- Carries three servo motors on the flat back of a robot elbow; belts run from them to an axis at (0, 200). Coordinates are x, y on that back, from the elbow's axis.
- Motors, 1.7 kg each: centres (±41, 131) and (0, 60); pilot 50 mm; four M4 screws on a 70 mm circle.
- Elbow threads: M6 at (±90, 95) and (±90, 205).
- The belt from (0, 60) needs 4 mm of slack to go on and 1 mm of tightening.
- Two belt idlers on M6 screws at (±40.6, 177.6) adjust 9 mm away from their belts and 3 mm toward them.
- A shell fits round the deck: inside 198 mm wide, y from −1 to 295, far corners R67, near corners R11. Its M4 screws enter sideways, 6.35 mm off the elbow: two at x = ±70 through the near edge, two at y = 215.
- Connector: centre (60, 62), M4 at y = 32 and 92. Circuit board: M3 at (±43, 203) and (±43, 253).
- 20 a year.

One plate holds all three motors, so their spacing comes from a single set-up. The blank is laser-cut from 12.7 mm 6061-T6, 1 mm oversize all round, and the three pilots are bored to 50.05 mm together.

The thickness comes from the shell's screws. They enter the plate's edge, where an M4 thread leaves 4.35 mm of metal on each side. The outline follows the shell's inside with 0.1 mm of clearance. A laser can be a few tenths out in plate this thick, so the outline is milled to size.

The long belt has no idler, so the whole deck slides. Its four holes for the elbow's screws are slots, 6.6 mm wide, which allow 4 mm toward the driven axis and 1 mm away from it. That also moves the other two motors, so their idlers are set last, in slots of their own with 12 mm of travel.

A 36 mm port lets the cables through to the connector, which sits on the outer face. Threads for motors, connector and board are cut straight into the plate. It stays bare.

The model, in build123d:

```python
"""Motor deck. Closes the elbow's back and carries the three wrist motors; its x is the arm's -y."""

import math
from build123d import *

T13 = 12.7
PITCH = {3: 0.5, 4: 0.7, 5: 0.8, 6: 1.0, 8: 1.25, 10: 1.5, 12: 1.75, 16: 2.0, 18: 1.0, 20: 2.5, 24: 3.0}
CORE = {size: round(size - pitch + 0.01, 1) for size, pitch in PITCH.items()}  # tap drills
CLEAR = {3: 3.4, 4: 4.5, 5: 5.5, 6: 6.6, 8: 9, 10: 11, 12: 13.5, 16: 17.5, 20: 22}
PLAY, LEAD = 0.05, 0.5  # running and pilot clearance; lead-in chamfer


def ring(d, count, start=0.0):
    return [(d / 2 * math.cos(a), d / 2 * math.sin(a)) for a in (math.radians(start + 360 * k / count) for k in range(count))]


def corners(dx, dy, x=0.0, y=0.0):
    return [(x + i * dx / 2, y + j * dy / 2) for i in (-1, 1) for j in (-1, 1)]


A4_Z = 200
CAP_WALL = 3
CAP_RIM = (-4, 298, 204, 70, 14)
CAP_SCREWS_Y, CAP_SCREWS_Z = (-70, 70), 215
DECK_SCREWS, DECK_PORT, DECK_HOLE, PLUG_SCREWS = corners(180, 110, 0, 150), (60, 62), 36, ((60, 32), (60, 92))
DECK_TRAVEL, IDLER_TRAVEL = (-1, 4), (-3, 9)  # the deck slides down to tension the long belt; then an idler is set against each short one
BOARD_Z = 228
BOARD_POSTS = corners(86, 50)
BELT_CENTRES = {"A4": (-41, -69), "A5": (41, -69), "A6": (0, -140)}  # each motor from the driven axis: -x and y on the deck
IDLERS = {"Short": (40, 23.5), "Bend": (32, 9), "Roll": (34.5, 10)}
WRIST_SERVO = dict(frame=60, length=116, shaft=(14, 30), pilot=50, circle=70, screw=4, grams=1700, cap=2)
X, Y, Z = Vector(1, 0, 0), Vector(0, 1, 0), Vector(0, 0, 1)
DOWN = (Align.CENTER, Align.CENTER, Align.MAX)


def face(origin, x, z):
    return Plane(origin, x_dir=x, z_dir=z)


def level(z):
    return Plane.XY.offset(z)


def rear(x):
    """The plane at x that looks toward -x; its axes are -y and z."""
    return face((x, 0, 0), -Y, -X)


def bore(plane, points, d, depth):
    with Locations(plane), Locations(*points):
        Cylinder(d / 2, depth, align=DOWN, mode=Mode.SUBTRACT)


def seat(plane, points, d, depth):
    """A bore that fits, with its lead-in."""
    bore(plane, points, d, depth)
    with Locations(plane), Locations(*points):
        Cone(d / 2 - LEAD, d / 2 + LEAD, 2 * LEAD, align=DOWN, mode=Mode.SUBTRACT)


def tapped(plane, points, size, depth):
    """A blind thread, drilled three pitches deeper."""
    bore(plane, points, size, depth)
    bore(plane, points, CORE[size], depth + 3 * PITCH[size])


def outline(points, radius=0):
    with BuildSketch() as sketch:
        area = sum(a[0] * b[1] - b[0] * a[1] for a, b in zip(points, [*points[1:], points[0]]))
        Polygon(*(points if area > 0 else points[::-1]), align=None)
        if radius:
            fillet(sketch.vertices(), radius)
    return sketch.sketch


def panel(w, h, radius=0, at=(0, 0)):
    return outline([(at[0] + i * w / 2, at[1] + j * h / 2) for i, j in ((-1, -1), (1, -1), (1, 1), (-1, 1))], radius)


def slot(start, end, width):
    """Along x, between the middles of its two ends."""
    with BuildSketch() as sketch:
        with Locations(((start + end) / 2, 0)):
            SlotCenterToCenter(abs(end - start), width)
    return sketch.sketch


def arch(low, high, width, upper, lower):
    """The deck's outline, with larger corners at the far end."""
    with BuildSketch() as sketch:
        add(panel(width, high - low, at=(0, (low + high) / 2)))
        fillet(sketch.vertices().group_by(Axis.Y)[-1], upper)
        fillet(sketch.vertices().group_by(Axis.Y)[0], lower)
    return sketch.sketch


CAP_SCREWS = ([face((-T13 / 2, y, CAP_RIM[0]), X, -Z) for y in CAP_SCREWS_Y]
              + [face((-T13 / 2, out * CAP_RIM[2] / 2, CAP_SCREWS_Z), X, Y * out) for out in (-1, 1)])


def servo_screws(servo, x=0.0, y=0.0):
    return [(x + a, y + b) for a, b in ring(servo["circle"], 4, 45)]


DECK_EDGE_HOLES = [Plane(rear(0).location.inverse() * plane.location).offset(-CAP_WALL - 0.1) for plane in CAP_SCREWS]


def deck_idler(axis):
    """On the deck, with x along its slot and away from the belt."""
    (y, z), (along, across) = BELT_CENTRES[axis], IDLERS["Short"]
    toward_motor = Vector(-y, z).normalized()
    out = Vector(toward_motor.Y, -toward_motor.X) * math.copysign(1, y)
    return face(Vector(0, A4_Z) + toward_motor * along + out * across, out, Z)


def deck_slots():
    with BuildSketch() as slots:
        with Locations(*(Location((x, y, 0), -90) for x, y in DECK_SCREWS)):
            add(slot(*DECK_TRAVEL, CLEAR[6]))
        with Locations(deck_idler("A4").location, deck_idler("A5").location):
            add(slot(*IDLER_TRAVEL, CLEAR[6]))
    return slots.sketch


low, high, width, upper, lower = CAP_RIM
inset, motors = CAP_WALL + 0.1, [(-y, A4_Z + z) for y, z in BELT_CENTRES.values()]
with BuildPart() as part:
    extrude(arch(low + inset, high - inset, width - 2 * inset, upper - inset, lower - inset), T13)
    seat(level(T13), motors, WRIST_SERVO["pilot"] + PLAY, T13)
    bore(level(T13), [DECK_PORT], DECK_HOLE, T13)
    bore(level(T13), [p for at in motors for p in servo_screws(WRIST_SERVO, *at)] + list(PLUG_SCREWS), 4, T13)
    bore(level(T13), [(x, BOARD_Z + y) for x, y in BOARD_POSTS], 3, T13)
    extrude(deck_slots(), T13, mode=Mode.SUBTRACT)
    for plane in DECK_EDGE_HOLES:
        tapped(plane, [(0, 0)], 4, 9)

result = part.part
```
